An insulating bar carries all the cable terminals of a floor-standing transformer. Two arms, 720 mm apart, hang it from the steel clamp on top of the core. Design the arm; one design must serve both ends, 3,000 a year.

The datum is the centre of a 9 mm hole in the clamp's lower flange, on its underside, with y forward and z up. The flange is flat from y -17 to its tip at y 21. The bar is 50 mm high, centred at z -62, with its back face at y 65. It has two 9 mm holes per arm, at z -50 and z -74.

With its terminals, lugs and bolts, the bar weighs about 5 kg. When a fitter bends a cable into place, one arm takes up to 187 N forward, acting at z -202. It must not yield.

Sideways, the case wall is 23 mm outboard of the datum and live metal starts 32 mm inboard. Air inside is dry, at about 50 °C.

The cable push decides this part. It acts 198 mm below the middle of the arm's top leg, so the moment is 187 x 0.198 = 37 N m. The weakest place is the clamp bolt's hole, where 21 mm of the 30 mm width remains. At 7.94 mm thick that section has 21 x 7.94² / 6 = 221 mm³, and the stress is 168 MPa against a yield of 235. Plate of 6 mm would reach 295 MPa and bend.

A simple angle joins the two faces: one leg under the flange, one down the back of the bar to its lower edge. The top leg continues 18 mm behind its bolt. This tail bears up against the flange and carries the bar's overhanging weight.

Mild steel S235 is laser cut with its three 9 mm holes, then folded once at 10 mm inside radius. All holes lie more than 25 mm from the bend, so they stay round. The arm is tumbled and painted. It is symmetrical, so it fits either end.

CAD program (FreeCAD, mm):

```python
"""Bar arm."""

import math

import FreeCAD as App
import Part
from FreeCAD import Vector

UP = Vector(0, 0, 1)
FRONT = Vector(0, 1, 0)
BOTH = (1, -1)
SKIN = 1.52
ARM_T, ARM_R = 7.94, 10
CORNER_R = 2
CLEAR = {6: 7.5, 8: 9, 10: 11, 12: 13.5}  # hole for each thread
RAIL_H = 80
FLOOR_Z = RAIL_H + SKIN
PAD_T = 12
LEG = 90
STACK = 120
WINDOW_H = 380
CORE_H = WINDOW_H + 2 * LEG
BOARD_T = 6  # insulating board: a liner between the core and each clamp, a packer under the core
CLAMP_Y = STACK / 2 + BOARD_T
GAUGE = 29  # from a channel's back to its flange holes
GAUGE_Y = CLAMP_Y + GAUGE
BLOCK_H = 52
WINDING_H = 340
LOWER_Z = FLOOR_Z + PAD_T
CORE_Z = LOWER_Z + BOARD_T
MID_Z = CORE_Z + CORE_H / 2
COIL_TOP = MID_Z + WINDING_H / 2
UPPER_Z = COIL_TOP + BLOCK_H
BAR_Z = COIL_TOP - 10
BAR_H = 50
BAR_Y = 160
BAR_ROWS = (12, -12)  # two bolts hold each terminal against the torque of its lug's screw
ARM_W, ARM_TAIL = 30, 18
ARM_REACH, ARM_DROP = BAR_Y - ARM_T / 2 - GAUGE_Y, UPPER_Z - BAR_Z
holes = [(CLEAR[8], UP, [Vector(0, 0, -ARM_T / 2)]),
         (CLEAR[8], FRONT, [Vector(0, ARM_REACH, z - ARM_DROP) for z in BAR_ROWS])]


def at(y, z):
    return Vector(-ARM_W / 2, y, z)


# Side profile: a flat top leg, a bend and a leg hanging down
outer_r = ARM_R + ARM_T
front = ARM_REACH + ARM_T / 2
bottom = -ARM_DROP - BAR_H / 2
bend_y, bend_z = front - outer_r, -outer_r
outer_mid = outer_r * math.sqrt(0.5)
inner_mid = ARM_R * math.sqrt(0.5)

profile = Part.Wire([
    Part.LineSegment(at(-ARM_TAIL, 0), at(bend_y, 0)).toShape(),
    Part.Arc(at(bend_y, 0), at(bend_y + outer_mid, bend_z + outer_mid), at(front, bend_z)).toShape(),
    Part.LineSegment(at(front, bend_z), at(front, bottom)).toShape(),
    Part.LineSegment(at(front, bottom), at(front - ARM_T, bottom)).toShape(),
    Part.LineSegment(at(front - ARM_T, bottom), at(front - ARM_T, bend_z)).toShape(),
    Part.Arc(at(front - ARM_T, bend_z), at(bend_y + inner_mid, bend_z + inner_mid), at(bend_y, -ARM_T)).toShape(),
    Part.LineSegment(at(bend_y, -ARM_T), at(-ARM_TAIL, -ARM_T)).toShape(),
    Part.LineSegment(at(-ARM_TAIL, -ARM_T), at(-ARM_TAIL, 0)).toShape(),
])
piece = Part.Face(profile).extrude(Vector(ARM_W, 0, 0))

# Round the corners of both ends
ends = [(ARM_REACH, bottom), (-ARM_TAIL, -ARM_T / 2)]
tips = [Vector(s * ARM_W / 2, y, z) for s in BOTH for y, z in ends]
corners = [e for e in piece.Edges if any((e.CenterOfMass - tip).Length < 0.01 for tip in tips)]
piece = piece.makeFillet(CORNER_R, corners)

for d, axis, points in holes:
    for p in points:
        piece = piece.cut(Part.makeCylinder(d / 2, 2 * ARM_T, p - axis * ARM_T, axis))

result = piece
Part.show(result)
```
